The fenders of a tracked robot carry its lifting handles. This part ties a fender to the hull, over the moving track. Distances are x from the robot's centre plane and z from the ground, in mm.

- Hull: steel side plate, outer face at x = 178, top at z = 373.
- Deck above: underside at z = 385, edge at x = 200.
- Track below: x = 205 to 355, top at z = 348. It must never touch.
- Fender, 2 mm sheet: inner faces at z = 390 from x = 210 to 345, and at x = 382 below z = 359, joined by a straight bevel. It has 5 mm holes for M4 screws at x = 230 and 325 on top, and at z = 312 in the side.
- Load: 550 N upward at x = 380 when the robot is lifted.
- Outdoors, dry. 40 a year.

All the load passes through the gap between deck and track, so that gap sizes the part. A flat plate standing on edge uses its height best. I cut it from 8 mm S235 by laser and weld it to the hull along 45 mm.

The neck is 23 mm deep at its narrowest. There the lever is 380 - 206 = 174 mm: 550 × 174 / (8 × 22.9² / 6) = 137 MPa, against a yield of 235. The inner corners on each side of the neck are rounded at 16 mm below and 8 mm above, because a sharp corner there would raise the stress where it is already highest.

The plate stays 2 mm under the deck and at least 5 mm off the track.

The fender's screws go into M4 threads tapped 10 mm deep in the plate's edge. At 8 mm thickness 2 mm of metal remains on each side of the thread, so no flanges or brackets are needed.

The part in FreeCAD (millimetres):

```python
"""Fender rib. Reaches from the hull over the track; its neck, between deck and track, carries the robot when that is lifted by the handles.

Drawn lying flat: X is the distance from the robot's centre plane, Y the height above the ground (z in the brief), and Z runs through the plate's thickness.
"""

import FreeCAD as App
import Part
from FreeCAD import Vector

HULL_X = 178
LID_T = 12
HULL_TOP = 373
DECK_W = 400
DECK_T = 15
DECK_Z = HULL_TOP + LID_T + DECK_T
TRACK_X = 280
FENDER = [(384, 160), (384, 360), (346, 392), (210, 392)]  # x, z of its outside
FENDER_T = 2
RIB_T = 8
RIB_SCREWS = (230, 325)
SKIRT_SCREW_Z = 312
RIB_GAP, RIB_HAUNCH = 2, 16  # from a rib's neck up to the deck, and the radius under the neck
PITCH = {2: 0.4, 3: 0.5, 4: 0.7, 5: 0.8, 6: 1, 8: 1.25, 10: 1.5}


def tapped(at, along, m, depth):
    pitch = PITCH[m]
    return dict(at=Vector(*at), along=Vector(*along), d=round(m - pitch, 1), depth=depth + 2 * pitch, tap=m, tap_depth=depth)


def drill(piece, holes):
    """Cuts the holes into the piece: threads at their major diameter, blind ends with the drill's point."""
    for h in holes:
        at, along, r = h["at"], h["along"], h["d"] / 2
        piece = piece.cut(Part.makeCylinder(h["tap"] / 2, h["tap_depth"], at, along))
        piece = piece.cut(Part.makeCylinder(r, h["depth"], at, along))
        piece = piece.cut(Part.makeCone(r, 0, 0.6 * r, at + along * h["depth"], along))
    return piece


def upright_edges(piece, y):
    """The edges through the plate's thickness at height y."""
    return [e for e in piece.Edges
            if abs(e.CenterOfMass.z - RIB_T / 2) < 0.001 and abs(e.CenterOfMass.y - y) < 0.001]


SKIRT_X, SKIRT_TOP, FENDER_Z = *FENDER[1], FENDER[2][1]


def fender_rib_holes():
    return [tapped((SKIRT_X - FENDER_T, SKIRT_SCREW_Z, RIB_T / 2), (-1, 0, 0), 4, 10), *[tapped((x, FENDER_Z - FENDER_T, RIB_T / 2), (0, -1, 0), 4, 10) for x in RIB_SCREWS]]


x, z, over, under_deck = SKIRT_X - FENDER_T, FENDER_Z - FENDER_T, 362, DECK_Z - DECK_T - RIB_GAP
outline = [(HULL_X, 325), (190, 325), (202, over), (350, over), (x - 17, 345), (x - 17, SKIRT_SCREW_Z - 10), (x, SKIRT_SCREW_Z - 10), (x, SKIRT_TOP - 3),
           (FENDER[2][0] - 3, z), (FENDER[3][0], z), (FENDER[3][0] - 6, under_deck), (HULL_X + 16, under_deck), (HULL_X, HULL_TOP - 3)]
rib = Part.Face(Part.makePolygon([Vector(px, py, 0) for px, py in outline + outline[:1]])).extrude(Vector(0, 0, RIB_T))
rib = rib.makeFillet(RIB_HAUNCH, [e for e in upright_edges(rib, over) if e.CenterOfMass.x < TRACK_X])
rib = rib.makeFillet(8, [e for e in upright_edges(rib, over) if e.CenterOfMass.x > TRACK_X]
                     + [e for e in upright_edges(rib, under_deck) if e.CenterOfMass.x > DECK_W / 2])
rib = drill(rib, fender_rib_holes())

result = rib
Part.show(result)
```
